One hose brings air to a rehabilitation glove; five tubes take it on to the digits. Design the body that divides it, worn on the wrist band. Datum: the body's centre on the cloth, x toward the fingers, y toward the little finger.

- Hose, 8 x 5 mm, arrives from the arm along y = 0.
- Four tubes, 5 x 3 mm, leave toward the fingers at y = ±5 and ±15 mm.
- A fifth leaves toward the thumb at x = -5 mm.
- All run 6 mm above the cloth.
- A separate lid closes the top. Its skirt is 22.2 x 40.2 mm inside and 1.5 mm deep, and it overhangs by 2 mm all round. It is on before the body is fixed to the cloth band.
- Air from -60 to +110 kPa, shared evenly.
- The arm tugs on the hose.
- Low enough to pass under a loose sleeve.
- 30,000 a year.

One open chamber feeds all five tubes from the same pressure. The body is ABS, injection moulded, 22 x 40 mm and 11 mm high, with walls of about 1.6 mm.

The mould parts at the height of the tails' axes, which frees the barbs; side cores form their bores. The cores at both ends also fill the space over the sewing tabs, up to the parting, as the tabs would otherwise lock the part in the lower half. The hose's tail has two barbs of 6.4 mm and stands on a 2 mm stub, so that the hose clears the lid's overhang. The tube tails have one barb of 3.9 mm.

At 110 kPa the air lifts the lid with about 76 N (690 mm² x 0.11). The lid is therefore welded by ultrasound all round: a ridge 0.9 mm wide and 0.4 mm high on the rim melts into it. Over some 113 mm of seam that is 0.7 N/mm.

Four tabs, 1.1 mm thick, take the stitches. They reach out to 18.6 mm, with holes at 17 mm, 4 mm beyond the lid's edge, so the needle can get there. At y = ±10 mm they lie clear of the tubes and the hose.

The part in build123d (millimetres):

```python
"""Distributor. One chamber with a tail for the hose and five for the fingers."""

import functools
from collections import namedtuple
from build123d import *

DRAFT = 1
Barb = namedtuple("Barb", "shank crest bore long steps")
SMALL_BARB, LARGE_BARB = Barb(3.6, 3.9, 1.4, 6, 1), Barb(5.8, 6.4, 3, 11, 2)
SOLE_T = 1.1
STITCH_HOLE = 1.2
STITCH_EDGE = 1.6
NEEDLE_ROOM = 3.5  # from a sewing hole's axis to whatever stands up beside it, for the needle clamp and the foot
BLOCK_L, BLOCK_W, BLOCK_H, BLOCK_R, BLOCK_WALL, BLOCK_AXIS, BLOCK_PITCH = 22, 40, 11, 3, 1.6, 6, 10
BLOCK_TAB_W = 5
BLOCK_EAVES = 2
RIDGE_W, RIDGE_H = 0.9, 0.4  # energy director of the weld
THUMB_PORT_X = -5


def outline(points, plane=Plane.XY):
    """A closed sketch through (x, y) or (x, y, corner radius)."""
    with BuildSketch(plane) as sketch:
        Polygon(*[p[:2] for p in points], align=None)
        for x, y, radius in (p for p in points if len(p) > 2):
            fillet(sketch.vertices().sort_by_distance((x, y, 0))[0], radius)
    return sketch.sketch


def rounded(wide, long, radius, plane):
    with BuildSketch(plane) as sketch:
        RectangleRounded(wide, long, radius)
    return sketch.sketch


def discs(d, plane, places=((0, 0),)):
    with BuildSketch(plane) as sketch:
        with Locations(*places):
            Circle(d / 2)
    return sketch.sketch


def bars(wide, long, plane, places=((0, 0),)):
    with BuildSketch(plane) as sketch:
        with Locations(*places):
            Rectangle(wide, long)
    return sketch.sketch


def downward(z):
    """A level plane that looks down; X stays, Y turns round."""
    return Plane((0, 0, z), x_dir=(1, 0, 0), z_dir=(0, 0, -1))


@functools.cache
def barb(size):
    """A solid hose tail along X from the origin."""
    with BuildPart() as tail:
        tooth = 0.55 * size.long / size.steps
        teeth = [(size.long - k * tooth, d / 2) for k in range(size.steps, 0, -1) for d in (size.shank, size.crest)]
        revolve(outline([(-0.5, 0), (-0.5, size.shank / 2), *teeth, (size.long, size.shank / 2 - 0.1), (size.long, 0)]), Axis.X)
    return tail.part


def rod(d, start, end):
    """A round bar between two points, for passages and pins."""
    start, end = Vector(start), Vector(end)
    return Solid.make_cylinder(d / 2, (end - start).length, Plane(start, z_dir=end - start))


def core_pin(d, start, end):
    """A passage that widens from d, so that its pin draws out at the end."""
    start, end = Vector(start), Vector(end)
    long = (end - start).length
    return Solid.make_cone(d / 2, d / 2 + long / 100, long, Plane(start, z_dir=end - start))


BLOCK_PORTS = [Pos(BLOCK_L / 2, (k - 1.5) * BLOCK_PITCH, BLOCK_AXIS) for k in range(4)] + [Pos(THUMB_PORT_X, -BLOCK_W / 2, BLOCK_AXIS) * Rot(0, 0, -90)]
BLOCK_INLET = Pos(-BLOCK_L / 2 - BLOCK_EAVES, 0, BLOCK_AXIS) * Rot(0, 0, 180)  # on a stub, so that the hose clears the cover
BLOCK_BORE = BLOCK_EAVES + BLOCK_WALL + 1  # from a tail's root into the chamber
BLOCK_TAILS = [(port, SMALL_BARB) for port in BLOCK_PORTS] + [(BLOCK_INLET, LARGE_BARB)]
BLOCK_STITCH_X = BLOCK_L / 2 + BLOCK_EAVES + NEEDLE_ROOM + 0.5  # beyond the eaves of the cover, which is welded on first, and beside the tails
BLOCK_STITCHES = [(x * BLOCK_STITCH_X, y * BLOCK_PITCH) for x in (-1, 1) for y in (-1, 1)]


def block_room(past=0):
    with BuildPart() as room:
        extrude(rounded(BLOCK_L - 2 * BLOCK_WALL - 0.3, BLOCK_W - 2 * BLOCK_WALL - 0.3, BLOCK_R - BLOCK_WALL, Plane.XY.offset(BLOCK_WALL)),
                BLOCK_H - BLOCK_WALL + past, taper=-DRAFT)
    return room.part


with BuildPart() as block:
    extrude(rounded(BLOCK_L, BLOCK_W, BLOCK_R, Plane.XY.offset(BLOCK_AXIS)), BLOCK_H - BLOCK_AXIS, taper=DRAFT)
    extrude(rounded(BLOCK_L, BLOCK_W, BLOCK_R, downward(BLOCK_AXIS)), BLOCK_AXIS, taper=DRAFT)
    extrude(bars(2 * (BLOCK_STITCH_X + STITCH_EDGE), BLOCK_TAB_W, Plane.XY, [(0, -BLOCK_PITCH), (0, BLOCK_PITCH)]), SOLE_T)  # sewing tabs
    add(BLOCK_INLET * rod(LARGE_BARB.shank, (-BLOCK_EAVES - 0.5, 0, 0), (0, 0, 0)))
    for port, size in BLOCK_TAILS:
        with Locations(port):
            add(barb(size))
        add(port * core_pin(size.bore, (-BLOCK_BORE, 0, 0), (size.long, 0, 0)), mode=Mode.SUBTRACT)
    add(block_room(), mode=Mode.SUBTRACT)
    with BuildPart():  # the ridge that melts in the weld, all round the middle of the rim
        for side, mode in ((1, Mode.ADD), (-1, Mode.SUBTRACT)):
            inset = (BLOCK_WALL - side * RIDGE_W) / 2
            extrude(rounded(BLOCK_L - 2 * inset, BLOCK_W - 2 * inset, BLOCK_R - inset, Plane.XY.offset(BLOCK_H)), RIDGE_H, taper=45 * side, mode=mode)
    extrude(discs(STITCH_HOLE, Plane.XY, BLOCK_STITCHES), SOLE_T, mode=Mode.SUBTRACT)

result = block.part
```
